Support for the control board of a small quadcopter, between the board and the frame's metal plate.

Datum: the craft's centre at the top of four plastic arms; x and y along the arms, z up.

- The arms are 9 wide and 3.2 thick and begin 14.5 mm from the centre. Their inner ends need holding down.
- The plate's top is at z -3.2, with M2 threads at x ±12.75, y ±12.75.
- The board is 36 mm square with holes over those threads. Each has a rubber grommet whose lower flange is 4.8 across and 1.35 high when squeezed. M2 screws run from above the board into the plate.
- Parts under the board reach down 1.45 mm. They get hot and are cooled only by moving air.
- A hard knock makes the board pull with about 5 N.
- Dry indoor use; 50 a year.

Air is the main demand, so the tray is hardly more than its edge: a rim 33 mm square and 1.5 wide, open in the middle under the hot parts.

Four posts, 5.4 across, stand on the metal plate and rise to z 2.3, where the 4.8 mm grommets sit. The screws pull straight down through them, so their clamping force doesn't bend the rim. With the grommets squeezed to 1.35 the board lies at z 3.65. The rim's top is at z 1.2, which leaves 2.45 mm for parts that need 1.45.

The rim crosses each arm just outside its inner end. Slots 9.3 wide let it down over the arms until 1.2 mm of rim bears on each, so the board's own screws hold the arms' inner ends down too.

The load is small and the quantity low: PA12, printed flat in nylon powder with the seats upward, is strong enough and needs no mould.

The model, in CadQuery:

```python
"""Board tray. Four grommet seats in a low, narrow rim, open under the transistors. The rim holds the arms' roots."""

import cadquery as cq

CLEAR = 2.3
PLAY = 0.15
STACK = 25.5  # the control board's square hole pattern
BAND = 6
CARBON_T = 2.28
ARM_W = 9
ARM_Z = BAND + CARBON_T
MOTOR_Z = 11.5
ARM_T = MOTOR_Z - ARM_Z
TRAY_W, TRAY_RIM, TRAY_CORNER, TRAY_POST = 33, 1.5, 6.5, 5.4
TRAY_Z, TRAY_SEAT = (-1, 1.2), 2.3  # rim and grommet seats, from the top of the arms

tray = (
    cq.Workplane("XY", origin=(0, 0, TRAY_Z[0]))
    .rect(TRAY_W, TRAY_W)
    .extrude(TRAY_Z[1] - TRAY_Z[0])
    .edges("|Z")
    .fillet(3.5)
)
window = (
    cq.Workplane("XY")
    .box(TRAY_W - 2 * TRAY_RIM, TRAY_W - 2 * TRAY_CORNER, 10)
    .edges("|Z")
    .fillet(1.5)
)
for turn in (0, 90):
    tray = tray.cut(window.rotate((0, 0, 0), (0, 0, 1), turn))

arms = (
    cq.Workplane("XY")
    .polarArray(TRAY_W / 2, 0, 360, 4)
    .rect(TRAY_CORNER, ARM_W + 2 * PLAY)
    .extrude(-ARM_T)
)
seats = cq.Workplane("XY", origin=(0, 0, TRAY_SEAT))
posts = seats.rarray(STACK, STACK, 2, 2).circle(TRAY_POST / 2).extrude(-(TRAY_SEAT + ARM_T))
holes = seats.rarray(STACK, STACK, 2, 2).circle(CLEAR / 2).extrude(-(TRAY_SEAT + ARM_T))

result = tray.cut(arms).union(posts).cut(holes)
```
